Carriage joining payload, ball nut and guides; 600 a year. Datum: motor end x 0, screw axis y 0, module underside z 0.

Two guide blocks, 34×72.6, top z 34, centred at x 89, y ±24: M4 threads 26 square, grease ports at x 58.8. Nut on a 16 mm screw, axis z 46: body 28×35, flange 48×10 with 40 flats, six M5 on a 38 circle (0°, ±45°, mirrored), grease port in its seating face at y 18.5, z 53.5. A fixed cover, open below, passes through: y ±40, inside ±37.5, z 57–79, ribs to z 68. The base opens ±32.5 at z 48–51, ±43 below; rails reach z 26.2. Table z 85: 30 kg and 1,357 N lengthwise; M5 at y ±50.5, x 12, 29.5, 54, 78.5, 96. Sensor vanes: M3 at x 45 and 63, z 56, each side. Length at most 110. One grease point outside the cover feeds nut and blocks.

The cover runs through the carriage, so the section is a closed frame: a hollow 6063-T6 extrusion, sawn to 108, milled and anodised.

Side walls 9.5 thick carry the table pads. Wings 4 thick pass between base and cover with 1 mm above and below. Full thrust and payload bend them to about 90 MPa, roughly half of yield; fatigue needs a test.

The nut's flange hangs below the guide blocks' tops, so the nut goes in the motor end. Its flange sinks flush, and a 28 H7 bore, 37 deep, centres it. Behind it the core's underside is milled to a rib 14 wide, whose flanks align the blocks' edges. Holes through the 2 mm deck reach the guide screws.

Two galleries at y ±18.5 are extruded in, joined by a groove over the nut's body. Slanting holes lead down to the blocks' ports. A nipple on the motor end, outside the cover, feeds them through a cross hole in the wing.

The model, in FreeCAD:

```python
"""Short carriage."""

import FreeCAD as App
import Part
from FreeCAD import Vector
from math import cos, radians, sin, sqrt

PITCH = {3: 0.5, 4: 0.7, 5: 0.8, 6: 1}
CLEARANCE = {3: 3.4, 4: 4.5, 5: 5.5}
COUNTERBORE = {4: 8, 5: 9.5}
RUN_OUT = 3  # pitches drilled beyond a blind thread
EDGE = 0.4  # chamfer on edges and hole mouths
LEAD_IN = 0.5  # chamfer on seats and pilots
DIE_R = 0.4  # least corner radius of the extrusions
SKIM = 0.5  # extruded stock on faces that are milled
FLUTE_R, FLUTE_DEPTH = 2, 0.2
FLUTE_PITCH = 2
AXIS_Z = 46
SEAT_Z = 10  # milled seat of rails, bearing blocks and motor plate
RAIL_Y = 24
GUIDE_W = 34
GUIDE_H = 24
HEAVY_GUIDE = dict(piece="Heavy guide block", length=72.6, body=53.6, port=30.2)  # C 12.8 kN, in pitch 120 N m, for 100 km; 180 N m at rest
GUIDE_PATTERN = 26
GUIDE_TOP = SEAT_Z + GUIDE_H
GUIDE_HOLES = [(i * GUIDE_PATTERN / 2, j * GUIDE_PATTERN / 2) for i in (-1, 1) for j in (-1, 1)]
TAIL_BUFFER = dict(piece="Tail buffer", d=20, length=20, stud=6, stud_l=10)
TALL_BUFFER = dict(TAIL_BUFFER, piece="Tall tail buffer", length=25)  # where the heavy guide blocks stand out behind the carriage
NUT_D, NUT_BODY_L = 28, 35
NUT_FLANGE_D = 48
NUT_FLANGE_T = 10
NUT_PCD = 38
NUT_THREAD = 12
CARRIAGE_W, TABLE_Z = 110, 85
PAD_Y, TABLE_HOLE_Y = 43.5, 50.5
TABLE_THREAD = 10
DECK_Z, DECK_T = 83, 2
WINDOW_Y, WINDOW_R = 45.5, 1.5
WING_Z, WING_T = 52, 4
CORE_Y, CORE_Z = 31, 65
FLANGE_Y, FLANGE_Z = 41, 39  # feet on the guide blocks
KEEL_Y, KEEL_Z, KEEL_R = 18, 27, 5
DATUM_Y = RAIL_Y - GUIDE_W / 2  # the keel is milled to a rib, on whose flanks the blocks' reference edges bear
CROSS_SLOT_W = 12  # the cutter runs out there, at the head of the rib
PASSAGE_D = 18
NUT_X, NUT_RECESS_D = NUT_FLANGE_T, NUT_FLANGE_D + 1  # the flange is sunk flush
NUT_SEAT_L = NUT_BODY_L + 2  # bored H7: it pilots the nut on the screw's line
CORE_SCREW_Z = 37  # head seat of the inner guide screws, whose heads clear the ball screw by 1
CARRIAGE_FLUTES = [75 - k * FLUTE_PITCH for k in range(11)]
VANE_PITCH, VANE_Z = 18, 56
VANE_THREAD = 5
SHORT = dict(name="Short", length=108, guides=(19,), table=(-42, -24.5, 0, 24.5, 42), at=176, stroke=200, payload=30,
             block=HEAVY_GUIDE, buffer=TALL_BUFFER, greased=1)
NIPPLE_Y, NIPPLE_Z, NIPPLE_THREAD = (WINDOW_Y + CARRIAGE_W / 2) / 2, 56, 7
DUCT_D, DUCT_X, DUCT_Z = 2, 14, 54.2  # through the wing to the nearer gallery
DUCT_MOUTH_L, DUCT_THREAD = 7.5, 4.5  # shut by an M3 plug
GALLERY_Y, GALLERY_Z, GALLERY_THREAD = 18.5, 53.5, 8  # extruded; shut by the nut's flange and by M5 plugs
DUCT_L, NIPPLE_HOLE_L = CARRIAGE_W / 2 - GALLERY_Y - 1.5, DUCT_X + 4
CROSSOVER_X, CROSSOVER_W = 27, 5  # a groove over the nut's body joins the two galleries
CROSSOVER_Y, CROSSOVER_Z, CROSSOVER_D = 8.5, 51.5, 22
DROP_D, DROP_L, DROP_ANGLE = 3, 20, 15  # from each block's top port up to its gallery
O_RING_BORE, O_RING_CORD, O_RING_SEAT = 4, 1, 0.8
O_RING_D = O_RING_BORE + 2 * O_RING_CORD
SIDES = (-1, 1)
TO_TAIL, TO_MOTOR, UP = Vector(1, 0, 0), Vector(-1, 0, 0), Vector(0, 0, 1)


def bolt_circle(diameter, angles=(45, 135, 225, 315), height=AXIS_Z):
    """(y, z) of holes round the screw's axis."""
    return [(diameter / 2 * cos(radians(a)), height + diameter / 2 * sin(radians(a))) for a in angles]


def pair(y, z):
    return [(side * y, z) for side in SIDES]


NUT_ANGLES = (-45, 0, 45, 135, 180, 225)
NUT_HOLES = bolt_circle(NUT_PCD, NUT_ANGLES)
GALLERIES = pair(GALLERY_Y, GALLERY_Z)


def guide_centres(carriage):
    return [(carriage["length"] - back, side * RAIL_Y) for back in carriage["guides"] for side in SIDES]


def guide_screws(carriage):
    """Head seats: the inner screws sink into the core, the outer ones stand on the feet."""
    return [(x + dx, y + dy, CORE_SCREW_Z if abs(y + dy) < CORE_Y else FLANGE_Z) for x, y in guide_centres(carriage) for dx, dy in GUIDE_HOLES]


def guide_seat_start(carriage):
    return carriage["length"] - max(carriage["guides"]) - round(carriage["block"]["length"] / 2 + 2)


def guide_ports(carriage):
    """The grease port in the top of each block's return cap, on its motor side."""
    return [(x - carriage["block"]["port"], y) for x, y in guide_centres(carriage)]


def drop_way(y):
    """Up and inward from the port at y."""
    return Vector(0, -y / RAIL_Y * sin(radians(DROP_ANGLE)), cos(radians(DROP_ANGLE)))


def end_face(x, points):
    """Places (y, z) on an end face at x."""
    return [Vector(x, y, z) for y, z in points]


def drilled(part, way, points, diameter, depth, mouth=0):
    """The part with holes at the points of a face that looks that way."""
    inward = way * -1
    part = part.cut([Part.makeCylinder(diameter / 2, depth, point, inward) for point in points])
    if mouth:
        part = part.cut([Part.makeCone(diameter / 2 + mouth, diameter / 2, mouth, point, inward) for point in points])
    return part


def tapped(part, way, points, size, depth, mouth=EDGE):
    part = drilled(part, way, points, size - PITCH[size], depth + RUN_OUT * PITCH[size])
    return drilled(part, way, points, size, depth, mouth)


def symmetric_outline(corners):
    """A section from the square corners (y, z, radius) of its right half, bottom to top."""
    corners = corners + [(-y, z, radius) for y, z, radius in reversed(corners)]
    points = [Vector(0, y, z) for y, z, _ in corners]
    arcs = []
    for i, point in enumerate(points):
        radius = corners[i][2]
        back = (points[i - 1] - point).normalize()
        ahead = (points[(i + 1) % len(points)] - point).normalize()
        middle = point + (back + ahead) * (radius * (1 - sqrt(0.5)))
        arcs.append((point + back * radius, middle, point + ahead * radius))
    edges = []
    for i, (start, middle, end) in enumerate(arcs):
        edges.append(Part.Arc(start, middle, end).toShape())
        edges.append(Part.LineSegment(end, arcs[(i + 1) % len(arcs)][0]).toShape())
    return Part.Face(Part.Wire(edges))


def disc(y, z, radius):
    return Part.Face(Part.Wire([Part.Circle(Vector(0, y, z), Vector(1, 0, 0), radius).toShape()]))


def carriage_section():
    side, sole, top = CARRIAGE_W / 2, GUIDE_TOP - SKIM, TABLE_Z + SKIM
    outside = symmetric_outline([
        (KEEL_Y, KEEL_Z, KEEL_R), (KEEL_Y, sole, 1), (FLANGE_Y, sole, DIE_R), (FLANGE_Y, FLANGE_Z, DIE_R), (CORE_Y, FLANGE_Z, 1), (CORE_Y, WING_Z, 1),
        (side, WING_Z, DIE_R), (side, top, DIE_R), (PAD_Y, top, DIE_R), (PAD_Y, DECK_Z, DIE_R)])
    window = symmetric_outline([(CORE_Y, CORE_Z, 2), (CORE_Y, WING_Z + WING_T, WINDOW_R), (WINDOW_Y, WING_Z + WING_T, WINDOW_R),
                                (WINDOW_Y, DECK_Z - DECK_T, WINDOW_R)])
    openings = [window, disc(0, AXIS_Z, PASSAGE_D / 2)]
    openings += [disc(y, z, (5 - PITCH[5]) / 2) for y, z in GALLERIES]
    openings += [disc(y, z, FLUTE_R) for height in CARRIAGE_FLUTES for y, z in pair(side + FLUTE_R - FLUTE_DEPTH, height)]
    return outside.cut(openings).Faces[0]


def crossover():
    low, high = CROSSOVER_Z - CROSSOVER_D / 2, CROSSOVER_Z + CROSSOVER_D / 2
    end = CROSSOVER_Y + CROSSOVER_D / 2
    a, b = Vector(CROSSOVER_X, -CROSSOVER_Y, low), Vector(CROSSOVER_X, CROSSOVER_Y, low)
    c, d = Vector(CROSSOVER_X, CROSSOVER_Y, high), Vector(CROSSOVER_X, -CROSSOVER_Y, high)
    slot = Part.Wire([
        Part.LineSegment(a, b).toShape(),
        Part.Arc(b, Vector(CROSSOVER_X, end, CROSSOVER_Z), c).toShape(),
        Part.LineSegment(c, d).toShape(),
        Part.Arc(d, Vector(CROSSOVER_X, -end, CROSSOVER_Z), a).toShape()])
    return Part.Face(slot).extrude(Vector(CROSSOVER_W, 0, 0))


carriage = SHORT

length, greased, section, seat = carriage["length"], carriage["greased"], carriage_section(), guide_seat_start(carriage)
body = section.extrude(Vector(length, 0, 0))
body = body.cut(Part.makeBox(length, CARRIAGE_W, SKIM, Vector(0, -CARRIAGE_W / 2, TABLE_Z)))
body = body.cut([Part.makeBox(length - seat, FLANGE_Y, GUIDE_TOP - KEEL_Z, Vector(seat, y, KEEL_Z))
                 for y in (-DATUM_Y - FLANGE_Y, DATUM_Y)])
body = body.cut(Part.makeBox(CROSS_SLOT_W, CARRIAGE_W, GUIDE_TOP - KEEL_Z, Vector(seat, -CARRIAGE_W / 2, KEEL_Z)))

body = drilled(body, TO_MOTOR, end_face(0, [(0, AXIS_Z)]), NUT_RECESS_D, NUT_X, EDGE)
body = drilled(body, TO_MOTOR, end_face(NUT_X, [(0, AXIS_Z)]), NUT_D, NUT_SEAT_L, LEAD_IN)
body = tapped(body, TO_MOTOR, end_face(NUT_X, NUT_HOLES), 5, NUT_THREAD)
body = drilled(body, TO_MOTOR, end_face(NUT_X, GALLERIES), O_RING_D, O_RING_SEAT)
body = drilled(body, TO_TAIL, end_face(length, GALLERIES), 5, GALLERY_THREAD, EDGE)
body = body.cut(crossover())

for x, y in guide_ports(carriage):
    way = drop_way(y)
    body = body.cut(Part.makeCylinder(DROP_D / 2, 2 * DROP_L, Vector(x, y, GUIDE_TOP) - way * DROP_L, way))

nipple = end_face(0, [(greased * NIPPLE_Y, NIPPLE_Z)])
body = drilled(body, TO_MOTOR, nipple, 5 - PITCH[5], NIPPLE_HOLE_L)
body = drilled(body, TO_MOTOR, nipple, 5, NIPPLE_THREAD, EDGE)

duct, duct_way = [Vector(DUCT_X, greased * CARRIAGE_W / 2, DUCT_Z)], Vector(0, greased, 0)
body = drilled(body, duct_way, duct, DUCT_D, DUCT_L)
body = drilled(body, duct_way, duct, 3 - PITCH[3], DUCT_MOUTH_L)
body = drilled(body, duct_way, duct, 3, DUCT_THREAD)

for head_z in (CORE_SCREW_Z, FLANGE_Z):
    screws = [Vector(x, y, DECK_Z) for x, y, z in guide_screws(carriage) if z == head_z]
    body = drilled(body, UP, screws, CLEARANCE[4], DECK_Z - GUIDE_TOP)
    body = drilled(body, UP, screws, COUNTERBORE[4], DECK_Z - head_z, EDGE)

table_holes = [Vector(length / 2 + x, s * TABLE_HOLE_Y, TABLE_Z) for x in carriage["table"] for s in SIDES]
body = tapped(body, UP, table_holes, 5, TABLE_THREAD)

for side in SIDES:
    vane_holes = [Vector((length + s * VANE_PITCH) / 2, side * CARRIAGE_W / 2, VANE_Z) for s in SIDES]
    body = tapped(body, Vector(0, side, 0), vane_holes, 3, VANE_THREAD, mouth=0)

result = body.removeSplitter()
Part.show(result)
```
